We need the top of a caged mini quadcopter. It closes the body, guards the propellers and shows a 15 × 10 mm logo on its back. Datum: floor centre, z up, nose −y; unsigned points repeat in four quadrants.

- Lower frame: seat z 15.3; cage hoops of 16.3 mm radius, top z 16.6, with gaps at the ears; 1.2 mm screws from below, 3 mm deep, at (28.2, 5.6), (34.4, 25.1), (16.9, 32.6), (6.8, 13.1), through 3 mm ears 1 mm thick.
- Propellers: 26 mm, axes (21.2, 18.5), top z 21.5.
- Flight board: x ±14.8 within y ±10.2, top z 19; under the switch and its tabs 8.95 mm wide, y 16.35 to 20.05. Video board with its parts: top z 23.
- Camera: top z 21.8, y −20 to −16.6; 5.2 mm barrel, axis z 18.55, looks forward.
- Tail: switch top z 20.4, y 16.8 to 19.6; lever 1.3 × 1 mm at z 19.7, travel 1.5 mm; charging plug 6.3 × 4.5 mm at z 16.45.

No 8.5 mm rod may enter from above or the sides. Push on the back: 20 N. Height limit: z 28. Yearly: 50,000.

The guard and the logo face can be one moulding. I choose ABS, which is stiff and prints well, in a tool without slides.

The whole top is one shallow dome, 25 mm high, that curves by only 0.06 mm under the logo. Screws come from below into 3 mm bosses with 0.95 mm pilots, so the back stays plain.

Each cage is a 1 mm wall about 2 mm outside the blade tips. Three round bars each way, 1.1 mm thick at 8.7 mm pitch, leave 7.6 mm openings, too small for the rod. The tool parts through the middle of the bars. The sides stay open for 5 to 6 mm above the frame's hoops, which saves plastic and still stops the rod.

The back is 1.2 mm thick. As a 15 mm strip over 21.5 mm it sees 30 MPa under 20 N, so test it. Two ribs end 0.1 mm above camera and switch and keep them down. The openings for lens, lever and plug are open at the bottom, so the shell drops straight on.

The part in CadQuery (millimetres):

```python
"""Upper shell."""

import math
import cadquery as cq

ROTOR_X, ROTOR_Y = 21.2, 18.5
ROTOR = (ROTOR_X, ROTOR_Y)
DIAGONAL = math.degrees(math.atan2(ROTOR_Y, ROTOR_X))
HEIGHT, DOME_R = 25, 700  # the whole top is one shallow dome
SEAT_Z = 15.3  # the upper shell stands on the lower frame here
WALL, DRAFT, GAP = 1, 0.75, 0.2
FIT = 0.1
BACK_T, SKIRT_T = 1.2, 0.9
RING_R, RING_BORE_R = 16.3, 15.3  # at the foot of the posts
RING_MID_R = (RING_R + RING_BORE_R) / 2
TOP_HOOP_H, TOP_ROUND = 2, 0.45
WINDOWS = [(-51.5, 16), (36.5, 97), (118, 168.5)]  # between the posts
WINDOW_ROUND = 0.7
POST_Z = 14.1
GRID_PITCH, GRID_SINK = 8.7, 0.65
GRID_BAR_D = 1.1  # the least that fills in ABS
BRIDGE_X, BRIDGE_T, STAY_D = 25, 1.2, 1.2
BOSS_D, BOSS_TOP_Z = 3, 18.3
RING_BOSS_R, BODY_BOSS_R = 14.7, 15.4
RING_BOSS_ANGLES, BODY_BOSS_ANGLE = (-61.5, 26.5, 107), 200.5
RECESS_W, RECESS_DEPTH = 3.4, 0.02
EAR_D = 3
PILOT_D = 0.95
BODY_R, BODY_X, BODY_Y = 16.5, 15, 21.2
TIP_ROUND, WAIST_ROUND, CORNER_ROUND = 1.5, 8, 0.5
WAIST_ANGLE = 194  # where a cage's wall runs into the body
SKIRT_Y, SKIRT_Z, SKIRT_RIB_D = 10.8, 19.3, 1.1
LEAD_IN = 0.3
BOARD_T, FLIGHT_Z = 0.8, 18.2
FLIGHT_TOP = FLIGHT_Z + BOARD_T
CAMERA_W, CAMERA_L = 6.5, 3.4
BARREL_D = 5.2
LENS_GAP = 0.15
CAMERA_Y, CAMERA_Z = -(BODY_Y - WALL - 0.2), SEAT_Z + CAMERA_W / 2
KEEPER_T = 1.1
KEEPER_L = 2.4
SWITCH_Y = 17.9
SWITCH_L = 2.8
SWITCH_H = 1.4
SWITCH_FRONT = 1.7
LEVER_W = 1.3
SWITCH_TRAVEL = 1.5
TAIL_W = 8.95
TAIL_FROM_Y = 16.35
SOCKET_H = 3.5
PLUG_W, PLUG_H = 6.3, 4.5  # the charging lead's moulded plug
BOSSES = [(RING_BOSS_R, angle, RING_BORE_R) for angle in RING_BOSS_ANGLES] + [(BODY_BOSS_R, BODY_BOSS_ANGLE, BODY_R)]  # radius, angle, its wall


def polar(radius, angle):
    """A point at that radius and angle from the rotor at +x, +y."""
    return (ROTOR_X + radius * math.cos(math.radians(angle)), ROTOR_Y + radius * math.sin(math.radians(angle)))


def placed(shape, radius, angle):
    """A shape moved from the z axis to such a point, with its x pointing away from the rotor."""
    return shape.rotate((0, 0, 0), (0, 0, 1), angle).translate((*polar(radius, angle), 0))


def four(shape):
    """A shape at the cage at +x, +y, and its three mirror images."""
    return shape.mirror("YZ", union=True).mirror("XZ", union=True)


def drafted(plan, z, height, angle=DRAFT):
    """A level outline drawn up (or down) by height, narrowing on its way; plan(inset) gives the outline."""
    inset = abs(height) * math.tan(math.radians(angle))
    foot = plan(0).translate(cq.Vector(0, 0, z))
    head = plan(inset).translate(cq.Vector(0, 0, z + height))
    return cq.Workplane(obj=cq.Solid.makeLoft([foot, head], True))


def rounded(path, corners):
    """A closed path with a radius at each of the given corners."""
    face = cq.Face.makeFromWires(path.val())
    for corner, radius in corners:
        if radius:
            nearest = min(face.Vertices(), key=lambda v: math.dist((v.X, v.Y), corner))
            face = face.fillet2D(radius, [nearest])
    return face.outerWire()


def dome(sink=0):
    """All that lies more than sink under the top."""
    return cq.Workplane().sphere(DOME_R - sink).rotate((0, 0, 0), (0, 1, 0), 90).translate((0, 0, HEIGHT - DOME_R))


def dome_z(radius):
    return HEIGHT - radius ** 2 / (2 * DOME_R)


def hoop_plane(sink):
    """The tilted plane of a cage's top rim, lowered by sink, with x along the diagonal."""
    normal = cq.Vector(ROTOR_X, ROTOR_Y, DOME_R)
    origin = (*ROTOR, dome_z(math.hypot(*ROTOR, RING_MID_R)) - sink)
    return cq.Plane(origin=origin, xDir=cq.Vector(-ROTOR_Y, ROTOR_X, 0).cross(normal), normal=normal)


def sector(inner, outer, start, end, z=0):
    middle = (start + end) / 2
    return (
        cq.Workplane(origin=(0, 0, z))
        .moveTo(*polar(inner, start))
        .lineTo(*polar(outer, start))
        .threePointArc(polar(outer, middle), polar(outer, end))
        .lineTo(*polar(inner, end))
        .threePointArc(polar(inner, middle), polar(inner, start))
        .close()
    )


def quarter(radius, half_x, half_y, corner, hollow=False):
    """The +x, +y quarter of a rectangle with a circle about each rotor added, or taken away if hollow."""
    low = -math.degrees(math.acos((half_x - ROTOR_X) / radius)) + (360 if hollow else 0)
    high = 180 - math.degrees(math.asin((half_y - ROTOR_Y) / radius))
    path = (
        cq.Workplane()
        .lineTo(half_x, 0)
        .lineTo(*polar(radius, low))
        .threePointArc(polar(radius, (low + high) / 2), polar(radius, high))
        .lineTo(0, half_y)
        .close()
    )
    return rounded(path, [(polar(radius, low), corner), (polar(radius, high), corner)])


def shell_outline(inset):
    return quarter(RING_R - inset, BRIDGE_X - inset, BODY_Y - inset, CORNER_ROUND + inset)


def back_room(inset):
    return quarter(BODY_R + SKIRT_T + inset, BODY_X - SKIRT_T - inset, BODY_Y - WALL - inset, CORNER_ROUND - inset, hollow=True)


def air_way(inset):
    """The opening of the cage at +x, +y, which joins its neighbour's between the body's tip and the bridge."""
    bridge, tip_x = BRIDGE_X - BRIDGE_T - inset, BODY_X + inset
    bore, body = RING_BORE_R - inset, BODY_R - inset

    # The flat wall from the ring to the waist: its direction and distance from the rotor
    ring_end = WINDOWS[-1][1] - 2
    (x1, y1), (x2, y2) = polar(RING_BORE_R, ring_end), polar(BODY_R, WAIST_ANGLE)
    facing = math.degrees(math.atan2(x1 - x2, y2 - y1))
    distance = RING_BORE_R * math.cos(math.radians(facing - ring_end)) - inset

    first = -math.degrees(math.acos((bridge - ROTOR_X) / bore))
    last = facing - math.degrees(math.acos(distance / bore))
    waist = facing + math.degrees(math.acos(distance / body))
    tip = 360 - math.degrees(math.acos((tip_x - ROTOR_X) / body))
    path = (
        cq.Workplane()
        .moveTo(bridge, 0)
        .lineTo(*polar(bore, first))
        .threePointArc(polar(bore, (first + last) / 2), polar(bore, last))
        .lineTo(*polar(body, waist))
        .threePointArc(polar(body, (waist + tip) / 2), polar(body, tip))
        .lineTo(tip_x, 0)
        .close()
    )
    return rounded(path, [
        (polar(bore, first), CORNER_ROUND + inset),
        (polar(body, waist), WAIST_ROUND - inset),
        (polar(body, tip), TIP_ROUND + inset),
    ])


def window(start, end):
    inner, outer = RING_BORE_R - 2, RING_R + 5
    below_hoop = cq.Workplane(hoop_plane(TOP_HOOP_H)).rect(60, 60).extrude(-20)
    return (
        cq.Workplane(origin=(0, 0, POST_Z - 0.1))
        .polyline([polar(inner, start), polar(outer, start), polar(outer, end), polar(inner, end)])
        .close()
        .extrude(HEIGHT - POST_Z, taper=DRAFT)
        .intersect(below_hoop)
        .faces(">Z")
        .edges()
        .fillet(WINDOW_ROUND)
    )


def grid():
    """Three round bars each way, ending in the walls of one cage."""
    plane = hoop_plane(GRID_SINK)
    bars = cq.Workplane()
    for across in (plane.xDir, plane.yDir):
        bars = bars.add(
            cq.Workplane(cq.Plane(origin=plane.origin, xDir=across, normal=across.cross(plane.zDir)))
            .workplane(offset=-1.25 * RING_R)
            .rarray(GRID_PITCH, 1, 3, 1)
            .circle(GRID_BAR_D / 2)
            .extrude(2.5 * RING_R)
            .solids()
            .vals()
        )
    bars = bars.combine()
    room = drafted(lambda inset: air_way(inset - WALL / 2), SKIRT_Z, HEIGHT, 0)
    return bars.intersect(room.cut(cq.Workplane().box(100, STAY_D, 100)))


def boss(radius, angle, wall):
    reach = wall + WALL * 0.7 - radius

    def plan(inset):
        r = BOSS_D / 2 - inset
        return cq.Workplane().moveTo(reach, r).lineTo(0, r).threePointArc((-r, 0), (0, -r)).lineTo(reach, -r).close().val()

    return placed(drafted(plan, BOSS_TOP_Z, SEAT_Z - BOSS_TOP_Z), radius, angle)


def recess(radius, angle, wall):
    """The room above a boss, which leaves a faint flat on its wall."""

    def plan(inset):
        near, half, corner = radius - wall - RECESS_W / 2 + inset, RECESS_W / 2 - inset, BOSS_D / 2 - inset
        path = cq.Workplane().polyline([(near, -half), (-inset, -half), (-inset, half), (near, half)]).close()
        return rounded(path, [((near, -half), corner), ((near, half), corner)])

    return placed(drafted(plan, BOSS_TOP_Z, HEIGHT + 1 - BOSS_TOP_Z, -DRAFT), wall + RECESS_DEPTH, angle)


def upright_slot(width, top, corner, y):
    """A slot through the nose or tail wall, open downward."""
    half, low = (width + 0.15) / 2, POST_Z - 1
    lean = (top - low) * math.tan(math.radians(DRAFT))
    return (
        cq.Workplane("XZ", origin=(0, y + WALL, 0))
        .polyline([(-half, low), (half, low), (half - lean, top), (lean - half, top)])
        .close()
        .extrude(2 * WALL)
        .edges("|Y and >Z")
        .fillet(corner)
    )


def make_upper_shell():
    shell = (
        four(drafted(shell_outline, POST_Z, HEIGHT - POST_Z + 1, -DRAFT))
        .cut(four(drafted(air_way, POST_Z - 0.1, HEIGHT - POST_Z + 1)))
        .intersect(dome())
        .faces("%SPHERE")
        .edges()
        .fillet(TOP_ROUND)
    )
    for start, end in WINDOWS:
        shell = shell.cut(four(window(start, end)))

    # Bead under each middle grid bar, then the room under the back
    x, y = polar(BODY_R + 0.05, DIAGONAL + 180)
    bead = cq.Solid.makeCone(
        SKIRT_RIB_D / 2 - 0.1, SKIRT_RIB_D / 2, dome_z(BODY_X) - GRID_SINK - SEAT_Z, cq.Vector(-x, -y, SEAT_Z)
    )
    shell = shell.union(four(cq.Workplane(obj=bead)))
    shell = shell.cut(four(drafted(back_room, POST_Z - 0.1, HEIGHT - POST_Z + 1)).intersect(dome(BACK_T)))

    # The skirt ends above the flight board amidships, and on the frame's floor at nose and tail
    half, low = SKIRT_Y + 0.1, POST_Z - 1
    lean = (SKIRT_Z - low) * math.tan(math.radians(1))
    relief = (
        cq.Workplane("YZ", origin=(-BODY_X - 1, 0, 0))
        .polyline([(-half, low), (half, low), (half - lean, SKIRT_Z), (lean - half, SKIRT_Z)])
        .close()
        .extrude(2 * (BODY_X + 1))
        .edges("|X and >Z")
        .fillet(WINDOW_ROUND)
    )
    shell = shell.cut(relief)
    shell = shell.cut(cq.Workplane(origin=(0, 0, SEAT_Z - 1)).box(2 * BODY_X, 2 * (BODY_Y - WALL) + 0.1, 2))
    shell = shell.cut(four(sector(RING_BORE_R - 1, BODY_R + GAP, WINDOWS[-1][1] - 2, 180, SEAT_Z).extrude(-2)))

    # Room for the switch's tabs, and a rib over the switch and the camera
    tabs_l = BODY_Y - WALL - TAIL_FROM_Y + FIT
    tabs = (
        cq.Workplane(origin=(0, BODY_Y - WALL - 0.05 - tabs_l / 2, POST_Z - 0.1))
        .placeSketch(cq.Sketch().rect(TAIL_W + 3 * FIT, tabs_l).vertices().fillet(CORNER_ROUND))
        .extrude(FLIGHT_TOP + SWITCH_H - POST_Z, taper=0.5)
    )
    shell = shell.cut(tabs)
    for y, top in ((SWITCH_Y + SWITCH_FRONT - SWITCH_L / 2, FLIGHT_TOP + SWITCH_H), (CAMERA_Y + CAMERA_L / 2, SEAT_Z + CAMERA_W)):
        root = dome_z(y) - BACK_T + GAP
        keeper = drafted(
            lambda inset: cq.Workplane().rect(KEEPER_L - 2 * inset, KEEPER_T - 2 * inset).val(), root, top + FIT - root
        )
        shell = shell.union(keeper.translate((0, y, 0)))

    # Lens slot in the nose; socket and switch slots in the tail, whose sides back up the lever
    shell = (
        shell
        .cut(upright_slot(BARREL_D + 2 * GAP, CAMERA_Z + BARREL_D / 2 + LENS_GAP, BARREL_D / 2 + LENS_GAP, WALL / 2 - BODY_Y))
        .cut(upright_slot(PLUG_W + 2 * GAP, FLIGHT_Z + (PLUG_H - SOCKET_H) / 2 + GAP, 0.3, BODY_Y - WALL / 2))
        .cut(upright_slot(LEVER_W + SWITCH_TRAVEL + 2 * FIT, FLIGHT_TOP + SWITCH_H + GAP, 0.3, BODY_Y - WALL / 2))
    )

    # Screw bosses, and a notch in each post for the frame's ear
    for radius, angle, wall in BOSSES:
        shell = shell.union(four(boss(radius, angle, wall)))
        shell = shell.cut(four(recess(radius, angle, wall)))
    notch = cq.Workplane(origin=(0, 0, SEAT_Z - 1)).box(2, EAR_D + 2 * GAP, 2)
    for angle in RING_BOSS_ANGLES:
        shell = shell.cut(four(placed(notch, RING_MID_R, angle)))
    pilot_r, pilot_h = PILOT_D / 2, BOSS_TOP_Z - SEAT_Z
    pilot = (
        cq.Workplane("XZ", origin=(0, 0, SEAT_Z))
        .polyline([(0, 0), (pilot_r + LEAD_IN, 0), (pilot_r, LEAD_IN), (pilot_r, pilot_h), (0, pilot_h)])
        .close()
        .revolve(360, (0, 0, 0), (0, 1, 0))
    )
    for radius, angle, _ in BOSSES:
        shell = shell.cut(four(placed(pilot, radius, angle)))

    # Grids, and a stay from each tip of the back to its bridge
    shell = shell.union(four(grid()))
    root, end = (cq.Vector(x, 0, dome_z(x) - STAY_D / 2 - 0.1) for x in (BODY_X - WALL / 2, BRIDGE_X - BRIDGE_T / 2))
    stay = cq.Workplane(cq.Plane(origin=root, normal=end - root)).circle(STAY_D / 2).extrude((end - root).Length)
    return shell.union(stay.mirror("YZ", union=True))


result = make_upper_shell()
```
